The camera plate of a handheld gimbal is anodised aluminium. It needs two soft strips between plate and camera, so that the camera neither twists on its single screw nor gets scratched.

The plate has two straight beds, open at both ends, each 45 mm long, 10.2 mm wide and 0.6 mm deep. Their middles lie 11 mm either side of the screw. The camera screw's thread ends 5.1 mm above the plate's surface, and no more than 4.5 mm of it should enter the camera. The strips must stay in place with the camera off, and be replaceable. Cameras weigh up to 2 kg.

Yearly need: 400,000.

The screw settles the thickness. It stands 5.1 mm above the plate and only 4.5 may enter the camera, so the pad has to stand 0.6 mm proud. With a bed 0.6 mm deep that makes 1.2 mm of rubber. Half of it sits below the surface, where the bed's sides take a push across the strip. They can't take one along it, since the bed is open at both ends, and a camera that twists on its screw drags the two strips lengthwise, one each way. There the adhesive has to hold, helped by friction under the tightened screw, so it must be good in shear and still peel off for a new strip.

Rubber grips painted and plastic camera bases and doesn't mark them. A flat strip needs no mould: I cut it from sheet strip with a steel-rule die, which is cheap to make and to replace.

The pad is 10 mm wide, 0.1 mm clear of the bed on each side, so a die-cut edge still drops in. It is 42 mm long and stops 1.5 mm short of each open end, where a hand would catch it. The corners are rounded by 2 mm, since sharp ones peel first.

CAD program (build123d, mm):

```python
"""Plate pad."""

import math
from build123d import *

UPPER_L = 45
PAD_W = 10
PAD_T = 1.2


def sin(degrees):
    return math.sin(math.radians(degrees))


def tan(degrees):
    return math.tan(math.radians(degrees))


def trace_corners(corners, closed=True):
    """Lines and arcs through corners (x, y) or (x, y, radius)."""
    points, stops = [Vector(c[0], c[1]) for c in corners], []
    for k, corner in enumerate(corners):
        here = points[k]
        if len(corner) < 3 or not corner[2]:
            stops.append((here,))
            continue
        back, on = (points[k - 1] - here).normalized(), (points[(k + 1) % len(points)] - here).normalized()
        half = back.get_angle(on) / 2
        reach, middle = corner[2] / tan(half), (back + on).normalized() * (corner[2] / sin(half) - corner[2])
        stops.append((here + back * reach, here + middle, here + on * reach))
    edges = []
    for k, stop in enumerate(stops):
        if len(stop) == 3:
            edges.append(Edge.make_three_point_arc(*stop))
        following = stops[(k + 1) % len(stops)][0]
        if (closed or k < len(stops) - 1) and (following - stop[-1]).length > 1e-6:
            edges.append(Edge.make_line(stop[-1], following))
    return Wire(edges)


def outline(*corners):
    """A sketch through corners (x, y) or (x, y, radius); it faces +Z."""
    turning = sum(a[0] * b[1] - a[1] * b[0] for a, b in zip(corners, corners[1:] + corners[:1]))
    return Face(trace_corners(corners if turning > 0 else corners[::-1]))


def oblong(x0, x1, y0, y1, radius=0):
    return outline((x0, y0, radius), (x1, y0, radius), (x1, y1, radius), (x0, y1, radius))


with BuildPart() as pad:
    extrude(oblong(1.5 - UPPER_L / 2, UPPER_L / 2 - 1.5, -PAD_W / 2, PAD_W / 2, 2), PAD_T)

result = pad.part
```
